A drone's two wings are bolted down at the centre of the fuselage, and this piece holds the nuts. It spans two walls, 3 mm thick, whose inner faces are 60 mm apart and which have openings 12.2 mm wide for its ends. A wing lug, 3 mm thick and 18 wide, lies flat on its top from each side. Two nylon M5 bolts, 12 mm long under the head, come down through the lugs, 18 mm either side of the middle. They screw into tee nuts pressed in from below, with a barrel 6.5 mm across and 6.8 long and a flange of 17 mm. Each bolt pulls with up to 200 N and is undone after every hire. With two in each aircraft, the works needs 1,200 a year.

The nut's barrel and the bolt's length settle the thickness. In 3 mm plywood the barrel would stand 3.8 mm proud and hold the lug off. In 9 mm it stays 2.2 mm below the top. The bolt's 12 mm then pass 3 of lug and 9 of plate, so its end is level with the underside and fills the whole barrel. So I use 9 mm birch plywood, cut by laser.

The body is 60 × 20 mm, just wider than the lug. A 12 mm tab at each end reaches 3 mm into the walls. The nuts' holes are 6.6 mm. If a lug doesn't seat, the plate bends: 200 N at 12 mm from the wall is 2.4 N·m, and beside a hole 13.4 × 9 mm of wood carries it at 13 MPa.

The model, in CadQuery:

```python
"""Nut plate."""

import cadquery as cq

PLY, THICK_PLY = 3, 9  # birch plywood
BOLT_Y = 18
LUG_W = 18
BOX_Y = 30
TAB = 12
TEE_NUTS = {3: (10, 0.8, 4.2, 2.8), 5: (17, 1.2, 6.5, 6.8)}  # flange, its thickness, barrel, its length

plate = (
    cq.Workplane("XY")
    .rect(2 * BOX_Y, LUG_W + 2)
    .extrude(THICK_PLY)
    .union(cq.Workplane("XY").rect(2 * (BOX_Y + PLY), TAB).extrude(THICK_PLY))
    .cut(
        cq.Workplane("XY")
        .pushPoints([(-BOLT_Y, 0), (BOLT_Y, 0)])
        .circle(TEE_NUTS[5][2] / 2 + 0.05)
        .extrude(THICK_PLY)
    )
)

result = plate
```
